This conductor spreads the positive supply, up to 75.6 V, to all loads in a drone's hub. Angles run from +x, radii from the hub's centre.

- Feeds: two bolted M6 cable lugs, 16 mm wide, near 30 and 150 degrees.
- Loads: fifteen sockets with 5 mm solder pins at radius 118. Twelve are motor supplies, 13 degrees either side of each multiple of 60; three small ones are at 210, 270 and 330 degrees.
- Support: an insulating carrier of 138 mm radius, with 3.5 mm screws at radius 123, at 0, 120 and 240 degrees.
- The negative conductor lies inside, its edge at radius 104. Keep 6 mm away.

Each motor draws 30 A in hover and 85 A for seconds at full thrust. The hub is closed but may get damp, and the conductor is lacquered after wiring. Fifty a year.

Twelve motors draw 1,020 A at full thrust, and a closed ring lets that current reach each socket from two sides. Eight motors lie on the longer arc between the feeds, so each feed sends at most four motors' current, 340 A, one way round.

I laser-cut the ring from 3 mm copper, with radii of 112 and 134 mm. That leaves 8 mm to the negative conductor and 4 mm to the carrier's edge. The band is 22 mm wide. At a socket pin 51 mm² remains: 6.7 A/mm² for seconds, 2.4 in hover.

Pin holes are 5.2 mm, for soldering round 5 mm pins. The feeds get 8.7 mm holes for pressed-in M6 nuts, because nobody can hold a loose nut under the ring. They sit 7.5 mm round from the 30 and 150 degree lines, which centres the lugs there. Three 4 mm holes take the carrier's screws. Tin plating keeps the contact faces sound and easy to solder.

The part in CadQuery (millimetres):

```python
"""Plus ring."""

import math
import cadquery as cq

ARMS = 6
PLUS_RING = (112, 134)
BUS_T = 3.04
SOCKET_R = 108
SOCKET_PINS = 20
SOCKET_PIN_D = 5
SOCKET_ANGLES = [60 * k + side * 13 for k in range(ARMS) for side in (1, -1)] + [270, 210, 330]  # controllers, converters A and B, pump
FEED_ANGLES, RING_SCREW_ANGLES = (30, 150), (0, 120, 240)
LUG_REACH = 15
CLINCH_SHANK = (8.7, 0.9)
BOTH = (1, -1)


def polar(r, angle):
    return r * math.cos(math.radians(angle)), r * math.sin(math.radians(angle))


def feeds(radii, pole):
    """Where the lugs of both packs' leads lie on a ring: the origin on the screw, x toward the barrel."""
    return [
        cq.Location((0, 0, 0), (0, 0, 1), a)
        * cq.Location((sum(radii) / 2, 0, 0), (0, 0, 1), 90 * side * pole)
        * cq.Location((-LUG_REACH / 2, 0, 0))
        for side, a in zip(BOTH, FEED_ANGLES)
    ]


radii = PLUS_RING
pole = 1

ring = (
    cq.Workplane("XY")
    .circle(radii[1])
    .circle(radii[0])
    .pushPoints([polar(SOCKET_R + pole * SOCKET_PINS / 2, a) for a in SOCKET_ANGLES])
    .circle(SOCKET_PIN_D / 2 + 0.1)
    .pushPoints(feeds(radii, pole))
    .circle(CLINCH_SHANK[0] / 2)
    .pushPoints([polar(sum(radii) / 2, a) for a in RING_SCREW_ANGLES])
    .circle(2)
    .extrude(BUS_T)
)

result = ring
```
